- Covers the top of a disinfection tower's mast, and must let an 868 MHz radio signal through.
- Datum: centre of the underside of a fixed aluminium disc, 180 mm across and 4 mm thick. The cap should hide the disc's edge.
- On the disc: a flat aerial, 48 mm across, in the middle, top at z = 11 mm; four screw heads, 14 mm across, 78 mm out on the diagonals, tops at z = 8.4 mm.
- Four posts with M4 threads stand 62 mm out on the diagonals, tops at z = 12 mm.
- UV-C lamps shine up from below the disc. Wiped with disinfectant.
- A hand may press on it with 50 N.
- 400 a year, with little money for tools.

Metal would screen the aerial, so the cap is plastic. For 400 a year a thermoforming tool is enough, and 2 mm ASA sheet copes with UV better than ABS. The disc shades all of it but the rim's lower edge, whose ageing should be checked at service.

The cap is 186 mm across and 14 mm high. Its sides lean in by 8° to leave the tool, and even so the inside clears the disc's top edge by 0.4 mm. The outer edge is rounded by 6 mm, which suits both forming and wiping.

The inside rests on the posts at 12 mm, and four M4 screws hold it through 4.5 mm holes. That leaves 1 mm over the aerial. A 50 N press in the middle bends the sheet further than that, so it comes to rest on the aerial's flat top.

CAD program (CadQuery, mm):

```python
"""Top cap."""

import math
import cadquery as cq

DIAGONALS = (225, 315, 45, 135)  # the four posts: front left, front right, rear right, rear left; the front is toward -Y
CLEAR = {3: 3.4, 4: 4.5, 5: 5.5, 6: 6.6, 8: 9}  # clearance holes for metric screws
CAP_D, CAP_ROUND, CAP_DRAFT, CAP_SCREW_R = 186, 6, 8, 62
CAP_T = 2
CAP_PLATE_T = 4
CAP_LIFT = 8
CAP_H = CAP_PLATE_T + CAP_LIFT + CAP_T


def polar(r, angle):
    return r * math.cos(math.radians(angle)), r * math.sin(math.radians(angle))


CAP_SCREWS = [polar(CAP_SCREW_R, a) for a in DIAGONALS]


def cap_form(inset, below=0):
    """The cap as a solid, set in all round, and carried on below its edge."""
    lean, rim, top = math.tan(math.radians(CAP_DRAFT)), CAP_D / 2 - inset / math.cos(math.radians(CAP_DRAFT)), CAP_H - inset
    return (
        cq.Workplane("XZ")
        .polyline([(0, -below), (rim + below * lean, -below), (rim - top * lean, top), (0, top)])
        .close()
        .revolve(360, (0, 0, 0), (0, 1, 0))
        .faces(">Z")
        .edges()
        .fillet(CAP_ROUND - inset)
    )


cap = (
    cap_form(0)
    .cut(cap_form(CAP_T))
    .copyWorkplane(cq.Workplane("XY", origin=(0, 0, CAP_H)))
    .pushPoints(CAP_SCREWS)
    .hole(CLEAR[4])
)

result = cap
```
